A sprung wheel drive slides up and down on two upright rods. Please design the rod; 400 are needed a year.

Take the lower socket's floor as zero. The rod stands in a socket 12.05 mm in diameter and 2.5 mm deep, in a steel bar. A second bar holds an equal socket upside down, with its floor at 182 mm. Each socket floor is 5.4 mm thick and has a 6.6 mm hole, countersunk from outside for an M6 screw 20 mm long. The rod must hold the two bars together against the springs between them.

Two sealed 12 mm ball bushings run on the rod, 48 mm apart between centres, over 22 mm of travel. The wheel loads the rod through them with up to 8.2 N·m of bending and 53 N of side force, from any direction. Dust from shop floors gets in.

Balls running on the bare rod decide the material: a soft bar would soon be grooved, so this is hardened shaft steel. It is faced to 182 mm, tapped at both ends and ground to 11.995 mm, within h6 for the bushings. That leaves 0.055 mm of play in the sockets, so it drops in by hand.

Bending is no worry at this diameter. If the whole 8.2 N·m met the side force's 53 × 177 / 4 = 2.3 N·m at one section, the stress would be 10.5 N·m over 170 mm³, about 62 MPa.

An M6 thread in each end draws the bars onto the rod's end faces, so the rod's length sets their distance. About 14.5 mm of the screw reaches into the rod; the thread is 17 mm deep, and the screw can't bottom. A 0.5 mm chamfer at each end leads the rod into bushings and sockets without cutting the seals.

The model, in CadQuery:

```python
"""Guide shaft."""

from math import radians, tan
import cadquery as cq

GUIDE_D = 12
GUIDE_L = 182
PITCH = {3: 0.5, 4: 0.7, 5: 0.8, 6: 1, 8: 1.25, 12: 1.75}
TAP_DRILL = {3: 2.5, 4: 3.3, 5: 4.2, 6: 5, 8: 6.8}


def turned(profile):
    """A body of revolution about Z, from its corners (radius, z)."""
    return cq.Workplane("XZ").polyline(profile).close().revolve(360, (0, 0, 0), (0, 1, 0))


def tapped(m, deep):
    r, mouth = TAP_DRILL[m] / 2, m / 2
    depth, tap_depth = deep + 4 * PITCH[m], deep + 2 * PITCH[m]
    return turned([(0, 0.3), (mouth, 0.3), (mouth, -tap_depth), (r, -tap_depth),
                   (r, -depth), (0, -depth - r / tan(radians(59)))])


def rod(d, length, threads):
    """A bar with a tapped hole in each end."""
    lower, upper = (tapped(m, 2.5 * m) for m in threads)
    return (
        cq.Workplane("XY")
        .circle(d / 2)
        .extrude(length)
        .edges("%CIRCLE")
        .chamfer(0.5)
        .cut(lower.rotate((0, 0, 0), (1, 0, 0), 180))
        .cut(upper.translate((0, 0, length)))
    )


result = rod(GUIDE_D - 0.005, GUIDE_L, (6, 6))  # ground to h6
```
